A flyback transformer's windings need a carrier that centres them on the ferrite core and brings their ends to the circuit board; it must bear soldering at 260 °C, and 1,200,000 are made a year. Taking the core leg's axis and the board's top as datum, the leg is 15 mm across in a round window 35 mm across and 12.2 mm high, whose floor lies 4 mm up and which opens 26 mm wide to front and back, where the core ends at y = ±12.5. The windings build up 8.3 mm radially and 9.1 mm in height, and their ends go to four 1.5 mm pins, the primary's (4.6 mm wide) at (±5, -20) and the secondary's (1.3 mm wide) at (±5, 24), the latter's bare ends at least 7 mm from the core.

Radially there are 10 mm between leg and window, and the windings take 8.3, so the tube must be thin. Its outside is 17.4 mm and its bore 15.5 mm, opening to 15.8 for draft. That leaves walls of 0.8 to 0.95 mm.

Glass-filled PPS flows into such walls and keeps its shape in the solder bath, where polycarbonate would soften. The bobbin is moulded round its pins, which fixes them without a press fit.

- **Flanges:** 34.3 mm across, 9.3 mm apart. The whole spool is 11.7 mm high, 0.5 less than the window, so the core halves can close.
- **Feet:** two blocks stand on the board and hold the pins. Tongues 1.5 mm thick carry them out through the core's openings.
- **Slots:** 5 mm wide for the primary's ends and 1.7 mm for the secondary's. They let the ends leave through the lower flange.

CAD program (build123d, mm):

```python
"""Bobbin."""

from build123d import *

CORE_BACK = 3.4
CORE_LEG = 15
CORE_Z = 0.6
TRIPLE_LITZ = 1.3
BOBBIN_Z, COIL_Z, COIL_H, BOBBIN_TOP, BOBBIN_D, FOOT_H = CORE_Z + CORE_BACK, 5.5, 9.3, 15.7, 34.3, 4.1  # 0.5 and 0.7 under the window
TUBE_D = 17.4
POST_X = 5
POST_D = 1.5
PRIMARY_Y = -20
SECONDARY_Y = 24
LEAD_WAYS = {PRIMARY_Y: 4.6, SECONDARY_Y: TRIPLE_LITZ}  # the pins' row, and the width of the ends that go to it
COIL_PINS = [(x, y) for y in LEAD_WAYS for x in (-POST_X, POST_X)]


def turned(profile):
    """A solid of revolution about z, from (diameter, z) corners."""
    with BuildPart() as part:
        with BuildSketch(Plane.XZ):
            Polygon(*[(d / 2, z) for d, z in profile], align=None)
        revolve(axis=Axis.Z)
    return part.part


def lead_ways(y, bore, play=0):
    """Two strips from the winding out to the pins of one row."""
    with BuildSketch() as sketch:
        with Locations((0, y / 2)), GridLocations(2 * POST_X, 0, 2, 1):
            Rectangle(LEAD_WAYS[y] + play, abs(y))
        Circle(bore / 2, mode=Mode.SUBTRACT)
    return sketch.sketch


def lead_slots():
    return [lead_ways(y, TUBE_D, 0.4) for y in LEAD_WAYS]


with BuildPart() as part:
    add(turned([(CORE_LEG + 0.5, BOBBIN_Z), (BOBBIN_D, BOBBIN_Z), (BOBBIN_D, COIL_Z), (TUBE_D, COIL_Z), (TUBE_D, COIL_Z + COIL_H),
                (BOBBIN_D, COIL_Z + COIL_H), (BOBBIN_D, BOBBIN_TOP), (CORE_LEG + 0.8, BOBBIN_TOP)]))
    with BuildSketch(Plane.XY.offset(BOBBIN_Z)):  # tongues that carry the feet
        with Locations((0, (PRIMARY_Y + SECONDARY_Y) / 2)):
            Rectangle(6, SECONDARY_Y - PRIMARY_Y + 2)
        Circle(TUBE_D / 2, mode=Mode.SUBTRACT)
    extrude(amount=COIL_Z - BOBBIN_Z)
    with BuildSketch():
        add(lead_slots())
    extrude(amount=COIL_Z, mode=Mode.SUBTRACT)
    with BuildSketch(Plane.XY.offset(FOOT_H)):
        with Locations((0, PRIMARY_Y), (0, SECONDARY_Y)):
            RectangleRounded(2 * POST_X + 5, 4, 1)
    extrude(amount=-FOOT_H, taper=1)
    with Locations(*COIL_PINS):
        Hole(POST_D / 2)

result = part.part
```
